The drive, valves and circuit board behind a cutting table's carriage need a removable cover against spray and garnet, 60 a year. From the carriage's centreline, the beam's front and the beam's top, the drive sits on a plate 177 mm wide that reaches 250 mm back and lies 30 to 45 mm high, and the valves and board on an upright whose rear face is at −8 mm; they reach 246.5 mm back and 180 mm up, and a fixed right-hand panel, its inner face at 88.5 mm, ends in an inward flange at 208.5 mm. The flange has M4 threads 76 mm to the right, at 25 and 225 mm back, and the plate's left edge has them at 25 and 130 mm back, 37.5 mm up. Grease nipples 8 mm across protrude on the left at 22 and 98 mm back, 24 mm up, three lines leave upward through a 36 mm grommet at 20 mm right and 60 mm back, and a 20 mm rubber buffer strikes the left side at 60 mm back, 46 mm up.

To reach the drive without disturbing the fixed panel, the cover is a hood: roof, left side and back in one sheet of 1.5 mm DC01. It is laser-cut, folded down on two edges and powder coated.

It is 180 mm wide, 261 mm deep and 190 mm high, which clears the plate by 1.5 mm and the drive by 5 mm at the back, with more room above. The back's right edge ends at 88 mm, 0.5 mm short of the right panel's inner face; taken right up to that face, coated sheet would jam. The roof laps the right panel's flange and is held there by two M4 screws; two more enter the carriage plate's left edge.

Two notches, 12 mm wide, pass over the grease nipples, so the hood lifts straight up once its lines are off. The 36 mm roof hole takes the grommet and closes round the three lines: with power and air off, they are unplugged at their upper ends and the grommet is pushed out of the roof before the hood is lifted away over them.

The buffer covers heights 36 to 56 mm, while the plate's edge backs the sheet only up to 45 mm. A hard stop may dent the sheet above that line; I accept this on a cheap, replaceable cover.

The part in CadQuery (millimetres):

```python
"""Carriage box. Roof, left side and back: a hood that lifts off the drive and the board."""

import cadquery as cq

RAIL20 = dict(w=20, h=17.5, seat=9, screw=5, deep=6, block=(44, 77.5, 30), holes=(32, 36))  # profile rail guide, size 20
GREASE_Z = 24
GREASE_AF = 8
X_RAIL_AT = (22, 98)
CAR_HALF, SKIN = 90, 1.5
CAR_Z = RAIL20["block"][2]
CAR_T = 15
CAR_REAR = 250
BACK_Y = -8
BOX_Z = (20, 210)
BOX_SCREWS = (25, 130)
GROMMET_AT = (20, 60)
HOOD_SCREWS = [(CAR_HALF - 14, y) for y in (25, 225)]
GROMMET_HOLE = 36
CLEAR = {3: 3.4, 4: 4.5, 5: 5.5, 6: 6.6, 8: 9}

CAR_SIDE = CAR_HALF - SKIN
BOX_REAR = CAR_REAR + 2 * SKIN


def box_side(top, x):
    """Notched for the grease nipples of the guide blocks."""
    low, half = BOX_Z[0], GREASE_AF / 2 + 2
    notches = [p for y in X_RAIL_AT for p in ((y - half, low), (y - half, GREASE_Z + half), (y + half, GREASE_Z + half), (y + half, low))]
    points = [(BACK_Y, low), *notches, (BOX_REAR - 20, low), (BOX_REAR, low + 20), (BOX_REAR, top), (BACK_Y, top)]
    return cq.Workplane("YZ", origin=(x, 0, 0)).polyline(points).close()


low, top = BOX_Z
bend = 2 * SKIN  # outer radius of the folds

# Roof, folded down into the left side
roof = (
    cq.Workplane("XZ", origin=(0, BACK_Y, 0))
    .moveTo(CAR_HALF, top)
    .lineTo(-CAR_HALF + bend, top)
    .tangentArcPoint((-CAR_HALF, top - bend), relative=False)
    .lineTo(-CAR_HALF, low + 20)
    .lineTo(-CAR_SIDE, low + 20)
    .lineTo(-CAR_SIDE, top - bend)
    .tangentArcPoint((-CAR_HALF + bend, top - SKIN), relative=False)
    .lineTo(CAR_HALF, top - SKIN)
    .close()
    .extrude(-(CAR_REAR - BACK_Y))
)

# Roof, folded down into the back
back = (
    cq.Workplane("YZ")
    .moveTo(BOX_REAR, low + 20)
    .lineTo(BOX_REAR, top - bend)
    .tangentArcPoint((BOX_REAR - bend, top), relative=False)
    .lineTo(0, top)
    .lineTo(0, top - SKIN)
    .lineTo(BOX_REAR - bend, top - SKIN)
    .tangentArcPoint((BOX_REAR - SKIN, top - bend), relative=False)
    .lineTo(BOX_REAR - SKIN, low + 20)
    .close()
    .extrude(CAR_HALF - 2 * SKIN, both=True)
)

side = box_side(top - 3 * SKIN, -CAR_HALF).extrude(SKIN)

back_panel = cq.Workplane("XY", origin=(0, BOX_REAR - SKIN, low + 20)).box(
    2 * (CAR_SIDE - 0.5), SKIN, top - 3 * SKIN - (low + 20), centered=(True, False, False)
)  # 0.5 clear of the left side and of the fixed right panel

side_holes = (
    cq.Workplane("YZ", origin=(-CAR_HALF, 0, 0))
    .pushPoints([(y, CAR_Z + CAR_T / 2) for y in BOX_SCREWS])
    .circle(CLEAR[4] / 2)
    .extrude(SKIN)
)
roof_holes = (
    cq.Workplane("XY", origin=(0, 0, top - SKIN))
    .pushPoints([GROMMET_AT])
    .circle(GROMMET_HOLE / 2)
    .extrude(SKIN)
    .pushPoints(HOOD_SCREWS)
    .circle(CLEAR[4] / 2)
    .extrude(SKIN)
)

result = roof.union(back).union(side).union(back_panel).cut(side_holes).cut(roof_holes)
```
